An air cylinder needs a piston that drives two rods 107.95 mm through a 50.8 mm bore. Measured forward from the tube's rear end, the cap's spigot reaches 5.2 mm; inside its 38.3 mm opening a rubber ring at 3.6 mm ends the return. The head's spigot starts at 131.3 mm, with a 42.9 mm bore through it. In that bore, a 5 mm rubber disc on the piston's front must meet a fixed face at 149.3 mm. Either rubber may give 1.4 mm before metal touches. The rods, 12.66 mm thick and 21.84 mm apart, end in 3/8-24 studs 17.5 mm long. The piston carries a T-seal of 1/8 in section with back-up rings, a wear band 6.35 by 1.59 mm, and a magnet strip 3.2 by 2.3 mm. Thrust reaches 3.5 kN, with no leakage between its sides. Yearly quantity: 1,200.

Most of this shape is round, so it is turned and grooved from 6061-T6 bar; only the rods' seats and threads need the mill. Aluminium keeps the moving mass low.

The rim is 15.4 mm thick: the space between the spigots' faces, less the stroke and 1.4 mm of rubber travel at each end. A 38.1 mm hub runs 14.3 mm forward into the head's bore, and a 36.8 mm boss runs 3 mm back through the cap's opening. Each meets its rubber before the rim can touch metal.

The hub also gives depth for the rods. Each hole starts with a 12.67 mm seat, 5 mm deep, that centres the rod, then takes about one and a half diameters of thread. The holes are blind, with 6.9 mm of metal behind them, so air cannot leak along the threads.

The rim is 50.3 mm across, and the wear band stands 0.19 mm beyond it to keep metal off the tube. The magnet's groove lies under the band, which saves length.

CAD program (build123d, mm):

```python
"""Small piston.

The rim's rear face is at z = 0, with Z forward, toward the tool; fully retracted, that face stands 6.6 mm ahead of the tube's rear end.
"""

from collections import namedtuple
from math import radians, tan
from types import SimpleNamespace
from build123d import *

Thread = namedtuple("Thread", "name d pitch drill")
UNF_10 = Thread("10-32", 0.19 * IN, IN / 32, 4.05)
UNF_1_4 = Thread("1/4-28", IN / 4, IN / 28, 5.5)
UNF_5_16 = Thread("5/16-24", 5 / 16 * IN, IN / 24, 6.9)
UNF_3_8 = Thread("3/8-24", 3 / 8 * IN, IN / 24, 8.5)
UNF_1_2 = Thread("1/2-20", IN / 2, IN / 20, 11.5)
PORT = Thread("3/8-18 NPSF", 16.75, IN / 18, 14.9)
EDGE = 0.3  # broken edges and hole mouths
LEAD_IN = 0.5
TAP_PAST = 1.6  # pitches of thread past a screw's tip, and of drilled hole past the thread
PASSAGE_D = 9.5
SPIGOT, SPIGOT_PLAY = 5.2, 0.08
SPIGOT_RIM = 5.0
END_GROOVE_DEPTH = 1.4
TIE_TIP = 1.6  # past the nut
MOUNT_AT = 17 / 16 * IN
MOUNT_SPAN = 2.625 * IN
BUMPER_T, BUMPER_TRAVEL = 5.0, 1.4  # their sheet, and how far they can give before the piston meets a spigot
RING_LIP, RING_ROOM = 1.2, 0.4  # width and thickness of the lip that keeps the cap's ring in, and the ring's room under it
BOSS_PLAY = 1.5  # on diameter: the piston's rear boss passes the lip, and lands on the ring
BUSH_FLANGE = 3 / 32 * IN
BUSH_NIP = 0.04  # the flange stands so far above the head: the screws spring the retaining plate over it, and clamp it
RETAINER_UNDER = 0.2  # the plate is so much smaller than the head, and clears the machine's bed
BUSH_GROOVE_DEPTH = 2.05
FLAT_HEAD_ANGLE, FLAT_HEAD_SUNK = 82, 0.1  # ASME B18.3; the cone lies so far under the face, and the head's rim stands above it
ROD_SEATED = -0.03  # its seats in piston and tooling plate, from the nominal size: it sits with 0.006
ROD_SEAT = 5.0
PISTON_PLAY, PISTON_LAND = 0.5, 1.5  # in the tube, and ahead of the T-seal
T_GROOVE_W, T_GROOVE_DEPTH = 0.187 * IN, 0.121 * IN  # gland of a 1/8 in piston T-seal, as for AS568-224 and -234
BAND_T, BAND_PLAY, BAND_END_PLAY = IN / 16, 0.12, 0.2
MAGNET_W, MAGNET_T, MAGNET_PLAY = 3.2, 2.3, 0.15
SLOT_W, SLOT_PAST = IN / 8, 3.0  # clamp slots, and how far they run past the rod
SLIT_W = 1.2
CLAMP_SUNK = 0.4
SMALL = SimpleNamespace(
    name="Small", lugs=True, place=(0, 0), roll=180, nuts_turned=(30, 0, 0, 30), payload_kg=5,
    bore=2 * IN, stroke=4.25 * IN, base_length=3.625 * IN,
    side=2.5 * IN, head_t=1.5 * IN, cap_t=1 * IN, retainer_t=3 / 8 * IN, head_port=1 * IN, cap_port=9 / 16 * IN,
    tie=UNF_5_16, tie_pitch=1.84 * IN, nut_af=IN / 2, nut_h=17 / 64 * IN,
    screw_head_d=15.5, screw_head_h=0.198 * IN, screw_key=3 / 16 * IN,
    tie_in=5 / 8 * IN, tie_hole_d=8.5, screw_l=7 / 8 * IN, screw_key_depth=3.4,
    stud=UNF_3_8, stud_l=11 / 16 * IN, air_bore=4, close=0.012, guide_over=0.01,
    rod_d=IN / 2, rod_pitch=0.86 * IN, bush_d=27 / 16 * IN,
    bush_flats=1.125 * IN, bush_tail_d=1.5 * IN, wiper_h=2.5, band_w=IN / 4,
    end_ring=("032", 1.864 * IN), bush_ring=("128", 1.487 * IN),  # AS568 dash number and bore
    plate_side=2 * IN, plate_t=1 * IN, plate_at=7 / 8 * IN,
    corner=UNF_1_4, corner_pitch=1.43 * IN, centre=UNF_5_16, centre_pitch=1.19 * IN,
    centre_depth=8.0,  # blind from each face, to clear the clamp screw
    clamp=UNF_10, clamp_at=10.6, clamp_side=-1, clamp_head_d=5 / 16 * IN, clamp_cbore_d=8.4, clamp_key=5 / 32 * IN,
    clamp_l=1.75 * IN, clamp_thread_l=7 / 8 * IN, clamp_hole_d=5.1)
LARGE = SimpleNamespace(
    name="Large", lugs=False, place=(162, 138), roll=90, nuts_turned=(0, 0, 0, 0), payload_kg=12,
    bore=3.25 * IN, stroke=4 * IN, base_length=4.25 * IN,
    side=3.75 * IN, head_t=1.75 * IN, cap_t=1.25 * IN, retainer_t=5 / 8 * IN, head_port=19 / 16 * IN, cap_port=0.75 * IN,
    tie=UNF_3_8, tie_pitch=2.76 * IN,
    screw_head_d=18.5, screw_head_h=0.234 * IN, screw_key=7 / 32 * IN,
    tie_in=0.75 * IN, tie_hole_d=10.1, nut_af=9 / 16 * IN, nut_h=21 / 64 * IN, screw_l=1.25 * IN, screw_key_depth=4.0,
    stud=UNF_1_2, stud_l=7 / 8 * IN, air_bore=6, close=0.014, guide_over=0.02,
    rod_d=0.75 * IN, rod_pitch=1.25 * IN,
    bush_d=2.5 * IN, bush_flats=1.625 * IN, bush_tail_d=2.25 * IN, wiper_h=3.2, band_w=3 / 8 * IN,
    end_ring=("041", 2.989 * IN), bush_ring=("141", 2.3 * IN),  # AS568 dash number and bore
    plate_side=3.25 * IN, plate_t=1.25 * IN, plate_at=1.125 * IN,
    corner=UNF_3_8, corner_pitch=1.82 * IN, centre=UNF_1_2, centre_pitch=1.96 * IN,
    centre_depth=None,  # tapped through
    clamp=UNF_1_4, clamp_at=35.4, clamp_side=1, clamp_head_d=3 / 8 * IN, clamp_cbore_d=10.0, clamp_key=3 / 16 * IN,
    clamp_l=2.5 * IN, clamp_thread_l=1 * IN, clamp_hole_d=6.6)
PISTON_STOP = SPIGOT + BUMPER_TRAVEL  # from either end of the tube to the piston, when its bumper touches
BOSS_L = BUMPER_TRAVEL + RING_LIP + RING_ROOM  # from the piston's rear face down to the ring
for c in (SMALL, LARGE):  # sizes that follow from those above
    c.tube_l = c.base_length + c.stroke - c.head_t - c.cap_t
    c.spigot_d = c.bore - SPIGOT_PLAY
    c.recess_d = c.spigot_d - 2 * SPIGOT_RIM
    c.lip_d = c.recess_d - 2 * RING_LIP
    c.boss_d = c.lip_d - BOSS_PLAY
    c.end_root_d = c.bore - 2 * END_GROOVE_DEPTH
    c.cap_mount_at = MOUNT_AT + MOUNT_SPAN + c.stroke - c.head_t - c.tube_l
    c.retainer_side = c.side - RETAINER_UNDER
    c.screw_rim = c.screw_head_h - (c.screw_head_d - c.tie.d) / 2 / tan(radians(FLAT_HEAD_ANGLE / 2))
    c.screw_top = c.retainer_t - FLAT_HEAD_SUNK + c.screw_rim
    c.screw_in = c.screw_l - c.screw_top
    c.countersink_d = c.screw_head_d + 2 * FLAT_HEAD_SUNK * tan(radians(FLAT_HEAD_ANGLE / 2))
    c.tie_d = round(c.tie.d - 0.65 * c.tie.pitch, 2)  # the shank is the blank that the threads are rolled on
    c.tie_l = c.tie_in + c.tube_l + c.cap_t + c.nut_h + TIE_TIP
    c.tie_thread_l = c.tie_in + 3 * c.tie.pitch
    c.pocket_depth = c.cap_port + PASSAGE_D / 2 + 1
    c.flange_d = c.bush_d + 2 * BUSH_FLANGE
    c.bush_root_d = c.bush_d - 2 * BUSH_GROOVE_DEPTH
    c.guide_d = c.rod_d + c.guide_over
    c.bush_body_l = c.head_port - PORT.d / 2 - 1
    c.piston_d = c.bore - PISTON_PLAY
    c.piston_t = c.tube_l - c.stroke - 2 * PISTON_STOP  # at the rim
    c.hub_l = PISTON_STOP + c.head_t + BUSH_NIP - c.head_port - BUMPER_T  # so that its bumper meets the bushing's tail
    c.piston_l = c.piston_t + c.hub_l
    c.hub_d = c.bush_tail_d
    c.t_root_d = c.bore - 2 * T_GROOVE_DEPTH
    c.t_at = c.piston_t - PISTON_LAND - T_GROOVE_W / 2
    c.band_root_d = c.bore - BAND_PLAY - 2 * BAND_T
    c.band_groove_w = c.band_w + BAND_END_PLAY
    c.band_at = (c.t_at - T_GROOVE_W / 2) / 2
    c.magnet_root_d = c.band_root_d - 2 * (MAGNET_T + MAGNET_PLAY)
    c.stud_depth = ROD_SEAT + c.stud_l + TAP_PAST * c.stud.pitch
    c.relief_d = c.stud.d - 1.4 * c.stud.pitch
    c.rod_l = c.plate_at + c.plate_t + c.head_t + PISTON_STOP + c.stroke - c.hub_l + ROD_SEAT  # shoulder to tool face
    c.slot_end = c.rod_d / 2 + SLOT_PAST
    c.slit_at = c.slot_end - SLIT_W / 2
    c.clamp_seat = c.plate_side / 2 - c.clamp.d - CLAMP_SUNK
    c.jaw_at = (c.rod_pitch + SLOT_W) / 2
BELOW = (Align.CENTER, Align.CENTER, Align.MAX)
ABOVE = (Align.CENTER, Align.CENTER, Align.MIN)


def rod_centres(c):
    return [(0, c.rod_pitch / 2), (0, -c.rod_pitch / 2)]


def front(z):
    """The work plane of a face that looks toward the tool."""
    return Plane.XY.offset(z)


def plain_hole(d, depth, mouth=0.0, mouth_depth=None):
    """A flat-bottomed hole at the current locations, with a chamfered mouth."""
    Cylinder(d / 2, depth, align=BELOW, mode=Mode.SUBTRACT)
    if mouth:
        Cone(d / 2, d / 2 + mouth, mouth_depth or mouth, align=BELOW, mode=Mode.SUBTRACT)


def piston_grooves(c):
    """Root diameter, middle and width of the grooves for T-seal, wear band and magnet"""
    return [(c.t_root_d, c.t_at, T_GROOVE_W), (c.band_root_d, c.band_at, c.band_groove_w),
            (c.magnet_root_d, c.band_at, MAGNET_W + MAGNET_PLAY)]


c = SMALL

with BuildPart() as part:
    Cylinder(c.piston_d / 2, c.piston_t, align=ABOVE)
    chamfer(part.edges().filter_by(GeomType.CIRCLE), LEAD_IN)
    Cylinder(c.hub_d / 2, c.piston_l, align=ABOVE)
    chamfer(part.edges().group_by(Axis.Z)[-1], LEAD_IN)
    Cylinder(c.boss_d / 2, BOSS_L, align=BELOW)
    chamfer(part.edges().group_by(Axis.Z)[0], LEAD_IN)
    for root_d, z, width in piston_grooves(c):
        with BuildSketch(front(z)):
            Circle(c.bore / 2)
            Circle(root_d / 2, mode=Mode.SUBTRACT)
        extrude(amount=width / 2, both=True, mode=Mode.SUBTRACT)
    with Locations(front(c.piston_l)), Locations(*rod_centres(c)):
        plain_hole(c.rod_d + ROD_SEATED, ROD_SEAT, EDGE)
        plain_hole(c.stud.d, c.stud_depth)
        plain_hole(c.stud.drill, c.stud_depth + TAP_PAST * c.stud.pitch)

result = part.part
```
